Each lock is sold with five keys, and they need something to hang on, in the box and later in a pocket. 200,000 a year. Every key is 2.5 mm thick and has a curved slot in its bow, about 20 mm long and 4 mm high at the middle, with a rim about 2.3 mm wide between slot and outer edge. The keys must swing freely and fan out. They are threaded on by hand at the packing bench without a tool, and the buyer should be able to take one off the same way. It must not open by itself among coins and other keys, and it must not rust from sweat or rain. The load is only the keys' weight and an occasional tug.

One piece of wire can do it. I coil Ø0.8 stainless 304 to a mean radius of 11.5 mm, about 24 mm across the outside. That gives five 2.5 mm bows, 12.5 mm of metal, plenty of room to fan out on a circumference of 72 mm.

The coil turns through 478°, so its ends overlap by 118°. The pitch is 0.9 mm, which lays the overlapping wires side by side with 0.1 mm between them. One radius throughout keeps the coiling simple.

An overlap alone could be sprung apart in a pocket. I bend one end into a small hook round the wire beside it. The hook's tight bends have a 1 mm mean radius, so 0.6 mm inside, enough to pass round a wire of 0.4 mm radius. Fingers can unhook it, thread a key along the wire and hook it again.

The model, in FreeCAD:

```python
"""Key ring."""

import FreeCAD as App
import Part
from FreeCAD import Vector

RING_R, RING_WIRE, RING_PITCH, RING_SWEEP = 11.5, 0.8, 0.9, 478
RING_HOOK = [(0, 45, 4), (180, 113, 1), (90, 230, 1)]  # turn, bend, radius: the end is hooked round the coil beside it

height = RING_PITCH * RING_SWEEP / 360
coil = Part.makeHelix(RING_PITCH, height, RING_R).translated(Vector(0, 0, -height / 2)).Edges[0]
tangent = coil.tangentAt(coil.LastParameter)
end = App.Placement(
    coil.valueAt(coil.LastParameter),
    App.Rotation(Vector(0, 0, 1).cross(tangent), Vector(), tangent, "ZXY"),
)

edges = [coil]
for turn, bend, radius in RING_HOOK:
    turned = end * App.Placement(Vector(), App.Rotation(Vector(0, 0, 1), turn))
    start, middle, end = [
        turned
        * App.Placement(Vector(radius, 0, 0), App.Rotation(Vector(0, 1, 0), angle))
        * App.Placement(Vector(-radius, 0, 0), App.Rotation())
        for angle in (0, bend / 2, bend)
    ]
    edges.append(Part.Arc(start.Base, middle.Base, end.Base).toShape())

profile = Part.Circle(
    coil.valueAt(coil.FirstParameter), coil.tangentAt(coil.FirstParameter), RING_WIRE / 2
).toShape()
ring = Part.Wire(edges).makePipeShell([Part.Wire([profile])], True, False)

result = ring
Part.show(result)
```
